Design the turning foot of a marker mast on a robot's flank. It holds the mast tube and lets it fold 90° forward or back from upright, then stops it.

Heights are from the flank's surface, on the pivot axis. A fixed round seat, 74 mm across, ends at 8.1 mm; on it lies a 1 mm cork ring, 60 x 50 mm, which your part presses on and turns against. The seat's rim has a rebate 4.5 mm deep, from a 30 mm radius out to the edge. It is centred straight down, and its ends are round, of 5 mm radius, with their centres 220° apart on a 35 mm radius. An M8 stud on the axis pulls your part inward with 390 N.

The mast is a 14 mm tube, 640 mm long, its axis at 18 mm and its lower end 10 mm above the pivot. People push its tip with 50 N in any direction. Outdoors; 100 a year.

The shape joins a disc, a long socket and a hidden stop, and only 100 a year are needed. Powder-printed PA12 makes it in one piece without a tool.

The tube sits in a 14.3 mm bore, bonded over 142 mm. The socket round it is 23 mm across at the pivot and tapers toward its mouth. Below, an 84 mm disc has a 75 mm recess that drops over the seat, leaving a 4.5 mm skirt that hides the cork. The recess floor lies at 9.1 mm, on the cork.

The centres of the rebate's round ends lie 220° apart and the mast needs 180°, so the stop lug, opposite the tube, takes the other 40° between the centres of its own round ends. These have a 4.7 mm radius, so the lug spans 55° over all. It stands out 7.2 mm from the skirt and reaches 4 mm into the rebate. With the mast level, 50 N at the tip puts about 50 x 650/34 = 960 N on it.

A 9 mm hole, 14 mm deep, takes a threaded M8 insert, since a thread in nylon would creep under the stud's lasting pull.

The part in build123d (millimetres):

```python
"""Mast boss."""

from build123d import *

MAST_LEAN = 5
MAST_BACK, MAST_FOLD = MAST_LEAN - 90, MAST_LEAN + 90  # it gives way both ways, until it lies level
BOSS_D, SOCKET_D, SOCKET_LONG, MAST_OUT, MAST_D = 84, 23, 152, 18, 14
MAST_ROOT = 10
SEAT_D = 74
SEAT_T = 6.5
SEAT_Z = 1.6
STOP_R = 35
FRICTION_D = 60
FRICTION_T = 1


def rod(d, z0, z1, places=((0, 0),), on=Plane.XY, mode=Mode.ADD):
    with Locations(*[on.location * Pos(x, y, (z0 + z1) / 2) for x, y in places]):
        Cylinder(d / 2, abs(z1 - z0), mode=mode)


def holes(d, z0, z1, places=((0, 0),), on=Plane.XY):
    rod(d, z0, z1, places, on, Mode.SUBTRACT)


BOSS_SEAT = SEAT_Z + SEAT_T + FRICTION_T
STOP_ARC = 40
STOP_WIDE = 2 * STOP_R - FRICTION_D
STOP_DEEP = 4.5
STOP_SWEEP = STOP_ARC + MAST_FOLD - MAST_BACK
STOP_START = -90 - STOP_SWEEP / 2


def stop_arc(start=STOP_START, angle=STOP_SWEEP, wide=STOP_WIDE):
    """The rebate in the seat's rim, or the lug inside the boss's skirt that runs in it."""
    with BuildSketch() as s:
        SlotArc(Edge.make_circle(STOP_R, start_angle=start, end_angle=start + angle), wide)
    return s.sketch


with BuildPart() as p:
    with BuildSketch(Plane.XZ):
        with BuildLine():
            Polyline((0, MAST_OUT + 1), (0, 2.5), (BOSS_D / 2, 2.5), (BOSS_D / 2, 10))
            Bezier((BOSS_D / 2, 10), (BOSS_D / 2, MAST_OUT - 1), (BOSS_D / 3, MAST_OUT + 1), (0, MAST_OUT + 1))
        make_face()
    revolve(axis=Axis.Z)
    with BuildSketch(Plane.XY.offset(MAST_OUT)):
        with BuildLine():
            RadiusArc((0, -SOCKET_D / 2 - 4), (SOCKET_D / 2, -4), -SOCKET_D / 2)
            Polyline((SOCKET_D / 2, -4), (SOCKET_D / 2 - 0.5, SOCKET_LONG - 16), (MAST_D / 2 + 1, SOCKET_LONG), (0, SOCKET_LONG), (0, -SOCKET_D / 2 - 4))
        make_face()
    revolve(axis=Axis((0, 0, MAST_OUT), (0, 1, 0)))
    holes(SEAT_D + 1, 0, BOSS_SEAT)
    holes(9, BOSS_SEAT, BOSS_SEAT + 14)
    extrude(Pos(0, 0, BOSS_SEAT) * stop_arc(STOP_START - MAST_BACK + MAST_LEAN, STOP_ARC, STOP_WIDE - 0.6), FRICTION_T + STOP_DEEP - 0.5, dir=(0, 0, -1))
    holes(MAST_D + 0.3, -MAST_ROOT, -SOCKET_LONG, [(0, MAST_OUT)], Plane.XZ)

result = p.part
```
